A petrol-engined drone needs a tank for about 30 litres that can be taken out for inspection. Measured aft from the nose and up from the ground, its bay runs from 1,105 to 1,682 mm. The bay is oval and narrows to about 270 mm wide at the rear, under a rounded roof at about 670 mm. The tank stands on two bars at 413 mm, 120 mm apart, and must slide out forwards. On the centre line, the filler enters from above at 1,548 mm and the vent at 1,450 mm. The fuel leaves aft through a 60 mm hole in the rear frame, centred at 606 mm, to a fitting behind that frame, whose rear face is at 1,691.5 mm. Push-in rubber bushings need holes of 32, 13 and 20 mm for filler, vent and outlet. A leaking bushing must not drain the tank. Build rate: 60 a year.

Thirty litres in one seamless hollow piece, 60 times a year, suits rotational moulding. The mould is simple, and the tank has no seam to leak. I use PA6, which stands up to petrol, with a 2.5 mm wall.

The body is 552 mm long, 256 mm wide and 237 mm high. Its upper edges have a radius of 85 mm, to clear the fuselage's falling shoulders, and its lower ones 55 mm. The section stays constant along the length, so the tank slides straight out; the ends are rounded at 15 mm.

The outlet sits on a 52 mm boss that reaches 34 mm past the rear end, through the frame, to 1,698 mm. That leaves a 4 mm ring for a grommet in the 60 mm hole. Filler and vent are in the roof and the outlet is close under it, so a failed bushing can lose only the top of the fuel. All three holes are drilled after moulding, because rubber seals need a truer edge than the mould gives.

CAD program (CadQuery, mm):

```python
"""Fuel tank."""

import cadquery as cq


def rod(d, a, b):
    a, b = cq.Vector(a), cq.Vector(b)
    return cq.Solid.makeCylinder(d / 2, (b - a).Length, a, b - a)


FLOOR_BAR = 398
CABIN_BAR = 15
CABIN_Z = FLOOR_BAR + CABIN_BAR
TANK_SPAN, TANK_HALF, TANK_Z, TANK_RS, TANK_END_R, TANK_WALL = (1112, 1664), 128, (CABIN_Z, 650), (55, 85), 15, 2.5  # 30 litres
BOSS_D = 52
BOSS_Z = 606
BOSS_END = 1698
FILLER_Y = 1548
VENT_Y = 1450
NECK_BUSHING, FITTING_BUSHING, PICKUP_BUSHING = (32, 27, 44), (13, 7, 19), (20, 13, 26)  # hole in the tank, bore, flange; each is squeezed by a sixth or so


def tank_form(inset):
    return (
        cq.Workplane("XY", origin=(0, TANK_SPAN[0] + inset, TANK_Z[0] + inset))
        .box(
            2 * (TANK_HALF - inset),
            TANK_SPAN[1] - TANK_SPAN[0] - 2 * inset,
            TANK_Z[1] - TANK_Z[0] - 2 * inset,
            centered=(True, False, False),
        )
        .edges("|Y and <Z").fillet(TANK_RS[0] - inset)
        .edges("|Y and >Z").fillet(TANK_RS[1] - inset)
        .faces("<Y or >Y").edges().fillet(TANK_END_R - inset)
        .union(rod(BOSS_D - 2 * inset, (0, TANK_SPAN[1] - TANK_END_R, BOSS_Z), (0, BOSS_END - inset, BOSS_Z)))
        .faces(">Y").edges().fillet(4 - inset)
        .edges(cq.selectors.NearestToPointSelector((0, TANK_SPAN[1] - inset, BOSS_Z))).fillet(1.5 + inset)
    )


TANK_HOLES = [((0, FILLER_Y, TANK_Z[1]), (0, 0, -1), NECK_BUSHING[0]), ((0, VENT_Y, TANK_Z[1]), (0, 0, -1), FITTING_BUSHING[0]),
              ((0, BOSS_END, BOSS_Z), (0, -1, 0), PICKUP_BUSHING[0])]

tank = tank_form(0).cut(tank_form(TANK_WALL))
for at, way, d in TANK_HOLES:
    at, way = cq.Vector(at), cq.Vector(way)
    tank = tank.cut(rod(d, at - way, at + way * 6))

result = tank
```
